Two of the compound gears in a micro servo use the same wheel, each fixed to its own small pinion. Datum: the pinion's shoulder, which the wheel rests against.

- Own pinion: eight teeth, module 0.3, profile shifted by +0.5 module. Behind the shoulder they are turned down to 2.32 mm for 0.75 mm. The wheel goes on from behind and must not slip.
- Driving pinion: the same eight-tooth form, on an axis 4.95 mm away, at a ratio of 25:8.
- Passing parts: beside one of the two wheels, a 1.8 mm shaft turns on an axis 4.95 mm away, on the side opposite the driving pinion.
- Torque: 26 mN m at motor stall, about 55 mN m in a crash, both ways.
- Environment: grease, some fine dust.
- Quantity: 3,000 a year.

A ratio of 25:8 at 4.95 mm centres gives 25 teeth of module 0.3. The pinion's profile is shifted outward, so the wheel's is shifted inward by the same half module. It then measures 7.8 mm over the tips and clears the passing shaft by 0.15 mm. The teeth are thinned by 0.03 mm for backlash.

The tooth force is 26 / 3.75 = 7 N at stall and about 15 N in a crash. I use brass, turned, broached and hobbed, and keep hardened steel for places with more load.

A plain press fit on so small a seat could slip. The bore is therefore broached to the outline of the pinion's turned-down teeth, which key the wheel while the 0.02 mm press holds it in place. The wheel is 0.75 mm wide, the full length of the seat. The bore is countersunk on the shoulder side, because that side goes on first.

The part in CadQuery (millimetres):

```python
"""Middle wheel. For gears 2 and 3."""

import math
import cadquery as cq

MODULE = 0.3
STAGES = [(7, 18), (8, 25), (8, 25), (8, 25), (8, 25)]  # teeth of pinion and wheel, from the motor on: 245:1
SHIFT, TIP_RELIEF = 0.5, 0.1  # pinions are shifted out and topped, wheels shifted in
BACKLASH, PRESSURE_ANGLE = 0.03, 20
CENTRES = [MODULE * (pinion + wheel) / 2 for pinion, wheel in STAGES]
OUTPUT_X = -7
MIDDLE_X = OUTPUT_X + CENTRES[4]
FIRST_X = MIDDLE_X + CENTRES[1]
DECK = -2
CEILING = 3.9
END_PLAY = 0.05
SEAT_D, WHEEL_BORE = 2.3, 2  # each wheel is pressed on its pinion's turned-down teeth, which key it
GEARS = {
    1: dict(x=FIRST_X, width=0.6, foot=DECK + END_PLAY, shoulder=-1.25, teeth=-0.25, top=-0.25),
    2: dict(x=MIDDLE_X, width=0.75, foot=DECK + END_PLAY, shoulder=-0.3, teeth=0.7, top=0.7),
    3: dict(x=FIRST_X, width=0.75, foot=-0.2, shoulder=0.65, teeth=2, top=CEILING - END_PLAY),
    4: dict(x=MIDDLE_X, width=1, foot=0.75, shoulder=1.85, teeth=CEILING - END_PLAY, top=CEILING - END_PLAY, relieved=True),
}


def polar(r, angle):
    return r * math.cos(math.radians(angle)), r * math.sin(math.radians(angle))


def tip_d(teeth, shift):
    return MODULE * (teeth + 2 + 2 * shift) - (TIP_RELIEF if shift > 0 else 0)


def gear_outline(teeth, shift):
    """Involute teeth, with one tooth centred on +X."""
    alpha = math.radians(PRESSURE_ANGLE)
    pitch_r = MODULE * teeth / 2
    base_r, tip_r, root_r = pitch_r * math.cos(alpha), tip_d(teeth, shift) / 2, pitch_r - MODULE * (1.25 - shift)
    thickness = MODULE * (math.pi / 2 + 2 * shift * math.tan(alpha)) - (BACKLASH if shift < 0 else 0)

    def half_angle(r):
        roll = math.acos(min(base_r / r, 1))
        return math.degrees(thickness / (2 * pitch_r) + math.tan(alpha) - alpha - math.tan(roll) + roll)

    step, foot = 360 / teeth, half_angle(base_r)
    middle_r = base_r + (tip_r - base_r) * 0.45
    middle, tip = half_angle(middle_r), half_angle(tip_r)
    outline = cq.Workplane("XY").moveTo(*polar(root_r, -foot))
    for k in range(teeth):
        a = k * step
        outline = (
            outline.lineTo(*polar(base_r, a - foot))
            .threePointArc(polar(middle_r, a - middle), polar(tip_r, a - tip))
            .threePointArc(polar(tip_r, a), polar(tip_r, a + tip))
            .threePointArc(polar(middle_r, a + middle), polar(base_r, a + foot))
            .lineTo(*polar(root_r, a + foot))
            .threePointArc(polar(root_r, a + step / 2), polar(root_r, a + step - foot))
        )
    return outline.close()


def seat(n, d):
    """The teeth of pinion n, turned down to d."""
    width = GEARS[n]["width"]
    blank = cq.Workplane("XY").circle(d / 2).extrude(-width)
    return gear_outline(STAGES[n][0], SHIFT).extrude(-width).intersect(blank)


n = 2

wheel = (
    gear_outline(STAGES[n - 1][1], -SHIFT)
    .extrude(-GEARS[n]["width"])
    .faces(">Z")
    .workplane(origin=(0, 0, 0))
    .cskHole(WHEEL_BORE, SEAT_D + 2 * END_PLAY, 90)
    .cut(seat(n, SEAT_D).rotate((0, 0, 0), (0, 0, 1), 180 / STAGES[n][0]))
)

result = wheel
```
